On top of a robot's plastic forearm cover is a round turret, 48 mm across, with a 40 mm hole in its 2.5 mm thick top. A vertical shaft passes through it and carries a 30 mm collar, whose clamp screw swings on a radius of 17 mm. At the lowest stop the collar's underside is 10 mm below the turret's top and its upper face 2 mm above.

What is wanted is a ring that trims the hole and surrounds the collar there without touching it. It must go on by hand without tools or screws, stay on when knocked, and come off for service. It carries no other load. Indoor use, 1,000 a year.

A ring that snaps in needs a springy, slippery plastic. Acetal suits, and at 1,000 a year a turned ring avoids paying for a mould.

The outside follows the turret at 48 mm. The bore is 37 mm, which leaves 1.5 mm around the clamp screw. The ring stands 14 mm high, so the collar at its lowest lies 12 mm inside.

Below it a skirt 6 mm long enters the hole with 0.1 mm of play all round. A full skirt would be too stiff to snap, so two crossed milling cuts, 24 mm wide, leave four tabs about 5 mm wide and 0.8 mm thick. Their barbs stand 0.35 mm beyond the hole's edge. Bending a tab by that much strains its root by about 1.5 × 0.8 × 0.35 / 3.2² = 4 %, acceptable for a few fittings. The barbs slope on both sides, so a firm pull releases the cap.

The model, in FreeCAD:

```python
"""Turret cap."""

import FreeCAD as App
import Part
from FreeCAD import Vector

COVER_WALL = 2.5
TURRET_D = 48
TURRET_BORE = 40
TURRET_CAP_H = 14

TURRET_CAP_BORE, TURRET_BARB, TURRET_SKIRT_R = 37, 0.35, TURRET_BORE / 2 - 0.1
TURRET_TAB_T, TURRET_TAB_L, TURRET_TAB_GAP = 0.8, 6, 24  # two crossed gaps leave four spring tabs of the skirt; their barbs slope both ways
TURRET_TAB_R, TURRET_BARB_R = TURRET_SKIRT_R - TURRET_TAB_T, TURRET_BORE / 2 + TURRET_BARB
TURRET_CAP_PROFILE = [(TURRET_TAB_R, -TURRET_TAB_L), (TURRET_BORE / 2 - 0.4, -TURRET_TAB_L), (TURRET_BARB_R, -3.4), (TURRET_BARB_R, TURRET_SKIRT_R - TURRET_BARB_R - COVER_WALL), (TURRET_SKIRT_R, -COVER_WALL), (TURRET_SKIRT_R, 0),
                      (TURRET_D / 2, 0), (TURRET_D / 2, TURRET_CAP_H - 0.8), (TURRET_D / 2 - 0.8, TURRET_CAP_H), (TURRET_CAP_BORE / 2, TURRET_CAP_H), (TURRET_CAP_BORE / 2, TURRET_TAB_R - TURRET_CAP_BORE / 2), (TURRET_TAB_R, 0)]


def turned(points):
    """A body of revolution about the z axis, from (radius, z) corners."""
    corners = [Vector(r, 0, z) for r, z in points]
    section = Part.Face(Part.makePolygon(corners + corners[:1]))
    return section.revolve(Vector(0, 0, 0), Vector(0, 0, 1), 360)


def turret_tab_gaps():
    length = TURRET_D + TURRET_TAB_GAP
    gap = Part.makeBox(length, TURRET_TAB_GAP, TURRET_TAB_L, Vector(-length / 2, -TURRET_TAB_GAP / 2, -TURRET_TAB_L))
    return [gap.rotated(Vector(0, 0, 0), Vector(0, 0, 1), turn) for turn in (0, 90)]


cap = turned(TURRET_CAP_PROFILE)
for gap in turret_tab_gaps():
    cap = cap.cut(gap)

result = cap.removeSplitter()
Part.show(result)
```
